Design the floor that carries the flight battery in an aircraft's nose. Datum: stations back from the nose, x from the centreline. The floor's underside is at height 184.

Battery: 92 wide, 207 long, 68 high, 2.9 kg, from station 144 to 351. In a 3 g landing it presses down with 85 N. Two straps, 25 x 1.2 mm, go round the battery and under the floor at stations 190 and 305.

Underneath stand three formers, 4 mm thick, with front faces at stations 140, 250 and 330. Each has two tabs, 16 wide and 3.8 high, centred at x ±30. A frame closes the bay at station 372.

The fuselage's inside is about 146 mm wide at station 132 and 184 at station 372, and the floor should brace it. Two rubber pads, 16 wide, lie under the battery at x ±35; keep them supported. Every gram counts. We build 100 a year.

A flat plate on three formers is enough here, and laser-cut plywood makes it light, stiff and easy to bond. Its edge follows the shell from station 132 to 372, so the glued floor also holds the fuselage's width.

The plate is 4 mm thick. Between the first two formers the battery puts about 44 N on a 106 mm span, a bending moment of some 580 N mm. About 120 mm of width is left there beside the openings, so the stress is near 2 MPa. That leaves room to cut weight: two 36 x 76 mm windows on the centreline, and a 90 x 16 mm slot on each side at station 305. All of them miss the pads.

The former tabs enter slots of 16.3 x 4.3 mm, which locate the floor while the glue sets. The tabs end just below the top face. The straps pass through slots of 30 x 4 mm at x ±46.6, close against the battery's sides, so they pull straight down.

CAD program (FreeCAD, mm):

```python
"""Battery floor. y points forward from the nose, so y = -station; the underside lies on z = 0, which is height 184 in the aircraft."""

import math
import FreeCAD as App
import Part
from FreeCAD import Vector

RIGHT, LEFT = 1, -1
SIDES = (RIGHT, LEFT)
GAP = 0.15  # glue line behind a skin; play a side in a sintered or laser-cut hole
PLY = 4
AXIS_Z = 210
HULL = ((0, 0, 0, 0, 2.2), (10, 28, 20, 20, 2.2), (40, 50, 35.5, 39, 2.2), (80, 67.5, 47.5, 56, 2.3), (120, 78, 57, 69, 2.4), (170, 86, 66, 82, 2.5),
        (240, 92, 75, 95, 2.6), (340, 96, 80, 105, 2.6), (440, 97, 80, 108, 2.6), (550, 95, 77, 105, 2.6), (630, 89, 72, 98, 2.5), (700, 79, 65, 87, 2.4),
        (790, 63, 55, 70, 2.3), (900, 50, 45, 53, 2.2), (1000, 42, 39.5, 42.5, 2.1), (1100, 37.5, 37, 37.5, 2), (1308, 35, 35, 35, 2))
HULL_WALL = 1.6
HULL_GAP = 0.18  # glue line on the shells' free side
DRAFT = 1.5  # of the shells, from their parting
BATTERY_HATCH, AVIONICS_HATCH = (115, 372, 266), (483, 705, 291)  # front and rear station, height of the sill
FORMERS = (140, 250, 330)  # stations of their front faces, under the battery floor
DECK_Z, FLOOR_FRONT = 188, 132  # height of the floor's top; station of its front edge
TAB_X, TAB_W = 30, 16  # tabs of the formers
BATTERY = (92, 207, 68)
STRAPS, STRAP_W, STRAP_T = (190, 305), 25, 1.2
JOINER_AT = 462
SLEEVE_D = 24
FRAMES = (BATTERY_HATCH[1], JOINER_AT + SLEEVE_D / 2, AVIONICS_HATCH[1])
LEAN = math.tan(math.radians(DRAFT))


def steps(a, b, count):
    return [a + (b - a) * k / count for k in range(count + 1)]


def fair(rows, k):
    """Column k of the rows as a fair curve of the station. It runs on the station's root, which rounds the nose."""
    t, v = [math.sqrt(r[0]) for r in rows], [r[k] for r in rows]
    h = [b - a for a, b in zip(t, t[1:])]
    rate = [(b - a) / w for a, b, w in zip(v, v[1:], h)]
    slope = [rate[0], *(3 * (g + w) / ((2 * w + g) / p + (w + 2 * g) / q) if p * q > 0 else 0 for p, q, g, w in zip(rate, rate[1:], h, h[1:])), rate[-1]]

    def curve(s):
        u = math.sqrt(max(s, 0))
        if u >= t[-1]:
            return v[-1] + slope[-1] * (u - t[-1])
        i = max(j for j, start in enumerate(t) if start <= u)
        f = (u - t[i]) / h[i]
        return (1 + 2 * f) * (1 - f) ** 2 * v[i] + f * (1 - f) ** 2 * h[i] * slope[i] + f * f * (3 - 2 * f) * v[i + 1] + f * f * (f - 1) * h[i] * slope[i + 1]
    return curve


def girth(s, inset=0, rows=HULL):
    """Half width, depth, height and fullness at a station, of the surface that lies inset inside the body."""
    pick = min if inset > 0 else max
    turns = [math.radians(a) for a in range(-88, 89, 2)] if inset else [0]
    return (*(pick(fair(rows, k)(s + inset * math.sin(a)) - inset * math.cos(a) for a in turns) for k in (1, 2, 3)), fair(rows, 4)(s))


def beam(s, z, inset=0):
    """Half width of the fuselage at a station and a height."""
    half, down, up, n = girth(s, inset)
    rise = abs(z - AXIS_Z)
    return (half - LEAN * rise) * (1 - (rise / (up if z > AXIS_Z else down)) ** n) ** (1 / n)


def spline(points):
    curve = Part.BSplineCurve()
    curve.interpolate([Vector(x, y, 0) for x, y in points])
    return curve.toShape()


def block(x, y, width, length):
    """Cutter through the floor, centred on x, y."""
    return Part.makeBox(width, length, PLY + 2, Vector(x - width / 2, y - length / 2, -1))


def slot(x, y, length, width):
    """Cutter for a round-ended slot along y, centred on x, y."""
    r = width / 2
    h = length / 2 - r
    a, b = Vector(x + r, y + h, -1), Vector(x - r, y + h, -1)
    c, d = Vector(x - r, y - h, -1), Vector(x + r, y - h, -1)
    wire = Part.Wire([
        Part.Arc(a, Vector(x, y + h + r, -1), b).toShape(),
        Part.LineSegment(b, c).toShape(),
        Part.Arc(c, Vector(x, y - h - r, -1), d).toShape(),
        Part.LineSegment(d, a).toShape(),
    ])
    return Part.Face(wire).extrude(Vector(0, 0, PLY + 2))


ROOM = HULL_WALL + HULL_GAP
STRAP_X = BATTERY[0] / 2 + STRAP_T / 2

edge = [(beam(s, DECK_Z - PLY, ROOM), -s) for s in steps(FLOOR_FRONT, FRAMES[0], 20)]
front, rear = [Part.makeLine(Vector(x, y, 0), Vector(-x, y, 0)) for x, y in (edge[0], edge[-1])]
outline = Part.Wire([spline(edge), rear, spline([(-x, y) for x, y in edge]), front])
floor = Part.Face(outline).extrude(Vector(0, 0, PLY))

holes = [block(x * TAB_X, -s - PLY / 2, TAB_W + 2 * GAP, PLY + 2 * GAP) for s in FORMERS for x in SIDES]
holes += [slot(x * STRAP_X, -s, STRAP_W + 5, 4) for s in STRAPS for x in SIDES]
for s in STRAPS:
    window = block(0, -s, 36, 76)  # lightening
    corners = [e for e in window.Edges if e.BoundBox.ZLength > PLY]
    holes.append(window.makeFillet(12, corners))
holes += [slot(x * 66, -STRAPS[1], 90, 16) for x in SIDES]

result = floor.cut(holes)
Part.show(result)
```
